The screen of an advertising robot stands beside a hollow column that hides its electronics. The column is an open channel, and this cover closes it.

Coordinates are in mm: x across, y along the screen, heights from the floor.
- The channel's lip faces the cover at x = −33, from y = −230 to −210. It has M4 nuts at y = −217, at heights 650, 915, 1180, 1445 and 1710.
- Closed, the column should look 70 wide and 56 deep, with outer faces at x = −35 and y = −174.
- The glass display's back lies at x = 18 and passes into the column. Metal must stay about 4 away from it.
- The deck's top is at 610. A cap plate lies on the cover at 1748 and is welded to it.
- Visitors touch the edges.
- A technician takes the cover off from one side.

We need 200 a year.

Two sides of the column are open, the flank and the strip toward the glass. One sheet with one bend closes both. I laser-cut it from 2 mm DC01 steel, break the edges by 0.2 mm with a brush, since hands reach them, then bend it, weld the cap plate on and coat the two together, so that the weld doesn't burn the paint.

The flank lies on the channel's lip, so its outer face comes to x = −35 by itself. The second leg turns in behind the display and stops at x = 14, which leaves 4 mm to the glass. An inside bend radius of 1 mm keeps the corner crisp.

The cover is 1137 mm long and starts 1 mm above the deck, so it doesn't scrape the paint there. Five 4.5 mm holes match the nuts. All the screws sit in the flank, so the cover comes off sideways without touching the display.

CAD program (CadQuery, mm):

```python
"""Column cover; x and y are the column's, and z = 0 is the cover's lower edge, 611 above the floor."""

import cadquery as cq

HEIGHT = 1750
GAP = 1
EDGE_BREAK = 0.2  # the break on cut edges that a hand meets; the screw holes are seats, and stay square
DECK_Z = 610
COLUMN_HALF, COLUMN_BACK, COLUMN_EDGE, COLUMN_T, COLUMN_BEND = 35, -230, -174, 2, 1
COLUMN_TOP = HEIGHT - COLUMN_T
PANE_T = 8
OLED_T = 3
PAD_GAP = 4
JAW_X = COLUMN_HALF - COLUMN_T
PANE_X = JAW_X - PAD_GAP - PANE_T
COVER_SCREW_Y = -217
COVER_SCREW_ZS = range(650, 1750, 265)
CLEAR = {3: 3.4, 4: 4.5, 5: 5.5, 6: 6.6, 8: 9}  # ISO 273 medium

LIP_X = COLUMN_T - COLUMN_HALF
COVER_BACK = COLUMN_BACK + 1
COVER_END = PANE_X - OLED_T - PAD_GAP
COVER_Z = DECK_Z + GAP
OUTER_BEND = COLUMN_BEND + COLUMN_T


def column_cover_blank():
    sheet = (
        cq.Workplane("XY")
        .moveTo(-COLUMN_HALF, COVER_BACK)
        .lineTo(-COLUMN_HALF, COLUMN_EDGE - OUTER_BEND)
        .tangentArcPoint((OUTER_BEND, OUTER_BEND))
        .lineTo(COVER_END, COLUMN_EDGE)
        .lineTo(COVER_END, COLUMN_EDGE - COLUMN_T)
        .lineTo(LIP_X + COLUMN_BEND, COLUMN_EDGE - COLUMN_T)
        .tangentArcPoint((-COLUMN_BEND, -COLUMN_BEND))
        .lineTo(LIP_X, COVER_BACK)
        .close()
        .extrude(COLUMN_TOP - COVER_Z)
    )
    holes = (
        cq.Workplane("YZ", origin=(-COLUMN_HALF, 0, 0))
        .pushPoints([(COVER_SCREW_Y, z - COVER_Z) for z in COVER_SCREW_ZS])
        .circle(CLEAR[4] / 2)
        .extrude(COLUMN_T)
    )
    return sheet.cut(holes)


blank = column_cover_blank()

# The edges that the laser leaves on both sides of the sheet.
upright_edges = blank.faces("<Y or >X").edges("|Z").vals()
end_edges = blank.faces("<Z or >Z").edges("not (<Y or >X)").vals()

result = blank.newObject(upright_edges + end_edges).chamfer(EDGE_BREAK)
```
